The left end of a gripper frame is a crossbar that carries two jaw bearings and a bale sensor. Positions are from the bar's middle.

- Inner face: two rails, 30 mm wide and 50 mm high, are welded on at ±45 mm, and two 6 mm side sheets at ±109 mm.
- Underside: bearing blocks, 55 mm wide and 20 mm thick, at ±135 mm. Each has two M6 screws, 19 mm to either side of its middle, which reach 10 mm into the bar. Load: 260 N a block.
- Top: posts of 30 × 50 mm section are welded on at ±137 mm.
- Outer face: two M4 screws for the sensor, 9 mm above and 15 mm below the middle, reaching in 8 mm.
- Each end takes an M8 lifting eye.
- Works among fibre; is painted after welding.
- Quantity: 12 a year.

Eight threads enter this bar from four sides, so it is solid. S235 flat bar, 30 × 50 mm, matches the rails in height and the posts in width, and is sawn to 324 mm. That ends it level with the posts and leaves 8 mm beyond the last block screw.

The load hardly matters: 260 N at 90 mm from a rail bends the bar with 23 N m, about 2 MPa.

The M6 threads are 14 mm deep for screws that reach in 10 mm, and the M4 threads 10 mm for 8 mm. The eyes' M8 threads sit 5 mm above the middle of each end, which leaves about 7 mm to the drilled ends of the M6 holes coming up from below. These M8 threads are 16 mm deep, in holes drilled to 20 mm. A DIN 580 eye has a 13 mm shank and may be loaded only when its collar sits tight on the bar; in a thread 12 mm deep it would stop 1 mm short. Edges are chamfered before welding, and threads are masked from paint.

The model, in FreeCAD:

```python
"""Sensor bar."""

import FreeCAD as App
import Part
from FreeCAD import Vector

X, Y, Z = Vector(1, 0, 0), Vector(0, 1, 0), Vector(0, 0, 1)
PITCH = {3: 0.5, 4: 0.7, 5: 0.8, 6: 1, 8: 1.25, 10: 1.5, 12: 1.75, 16: 2}
FRAME_Z = (-90, -40)
BAR = (30, 50)
BAR_Y = 162
JAW_Y = 135
JAW_BLOCK_SCREWS = 19
BALE_SENSOR_Z = -68
BALE_SENSOR_SCREWS = 24


def mid(pair):
    return (pair[0] + pair[1]) / 2


def both(*values):
    return [s * v for v in values for s in (-1, 1)]


def holes(points, along, d, depth):
    return [Part.makeCylinder(d / 2, depth, Vector(*p), along) for p in points]


def taps(points, along, d, depth):
    """Blind threads, drilled three pitches deeper."""
    pitch = PITCH[d]
    core, deep = d - pitch, depth + 3 * pitch
    tips = [Part.makeCone(core / 2, 0, 0.3 * core, Vector(*p) + along * deep, along) for p in points]
    return holes(points, along, d, depth) + holes(points, along, core, deep) + tips


sensor = True

bar = Part.makeBox(BAR[0], 2 * BAR_Y, BAR[1], Vector(-BAR[0] / 2, -BAR_Y, -BAR[1] / 2))
cuts = taps([(0, y + dy, -BAR[1] / 2) for y in both(JAW_Y) for dy in both(JAW_BLOCK_SCREWS)], Z, 6, 14)
for s in (-1, 1):
    cuts += taps([(0, s * BAR_Y, 5)], Y * -s, 8, 16)  # for lifting eyes with shanks of 13
if sensor:
    cuts += taps([(-BAR[0] / 2, 0, BALE_SENSOR_Z - mid(FRAME_Z) + z) for z in both(BALE_SENSOR_SCREWS / 2)], X, 4, 10)

result = bar.cut(cuts).removeSplitter()
Part.show(result)
```
